- Twelve coil springs carry a shaking bowl on its base. This part holds one end of one spring, on the base's plate or, upside down, under the bowl.
- Number: 960 a year.
- Spring: 76.2 mm outside, 58.2 mm inside, wire 9 mm, ends closed and ground. It must stay fast on the part without other fixings.
- Mounting: a flat steel face with an M10 thread. The bolt has a 16 mm hexagon head and a 20 mm washer, and goes through a steel sleeve, 15.875 mm outside and 10 mm long, which takes its preload.
- Room: 95 mm diameter. The steel faces of base and bowl lie 106 mm apart at rest, and the bowl sinks 5 mm when charged.
- Load: 695 N along the spring, and 500 N sideways as the bowl runs down.
- Motion: 20 Hz for years, among soapy water and grit.

Steel on steel would fret and rattle at 20 Hz, so the seat is urethane rubber of 90 Shore A. At 960 a year a closed mould pays, and the rubber is injected into it at low pressure. Spigot and well both open the same way, so the mould needs no slides.

The spigot is 59 mm in diameter, 0.8 mm more than the spring's inside. The end coil is forced over it and grips. The top 8 mm taper to 53 mm to start the coil, and 16 mm stay straight, more than the 9 mm wire needs. Sideways, 500 N on 59 × 9 mm is 0.9 MPa.

A flange of 80 × 6 mm lies under the whole coil and keeps it off the steel.

The bolt sits in a well of 30 mm, wide enough for a socket, with its head 11.6 mm below the rim. The well's floor is 10 mm thick, as long as the sleeve, so the washer clamps steel and the rubber cannot creep under the preload. The 16.2 mm bore slips over the sleeve.

The part in FreeCAD (millimetres):

```python
"""Spring seat."""

import FreeCAD as App
import Part
from FreeCAD import Vector

SPRING_D = 76.2
SPRING_WIRE = 9
SEAT_D, SEAT_T, SEAT_H, SEAT_FLOOR, SEAT_BORE, SEAT_WELL = 80, 6, 30, 10, 16.2, 30
SEAT_GRIP, SEAT_NOSE = 0.4, (3, 8)  # the end coils are forced over the spigots, so that each spring is fast to base and bowl


def half_section(*points):
    """Half of a round piece, as (radius, height)."""
    corners = [Vector(r, 0, z) for r, z in points]
    return Part.Face(Part.makePolygon(corners + corners[:1]))


spigot, well, (taper, nose) = SPRING_D / 2 - SPRING_WIRE + SEAT_GRIP, SEAT_WELL / 2, SEAT_NOSE
seat = half_section((SEAT_BORE / 2, 0), (SEAT_D / 2, 0), (SEAT_D / 2, SEAT_T), (spigot, SEAT_T), (spigot, SEAT_H - nose), (spigot - taper, SEAT_H), (well, SEAT_H), (well, SEAT_FLOOR),
                    (SEAT_BORE / 2, SEAT_FLOOR)).revolve(Vector(0, 0, 0), Vector(0, 0, 1), 360)

result = seat
Part.show(result)
```
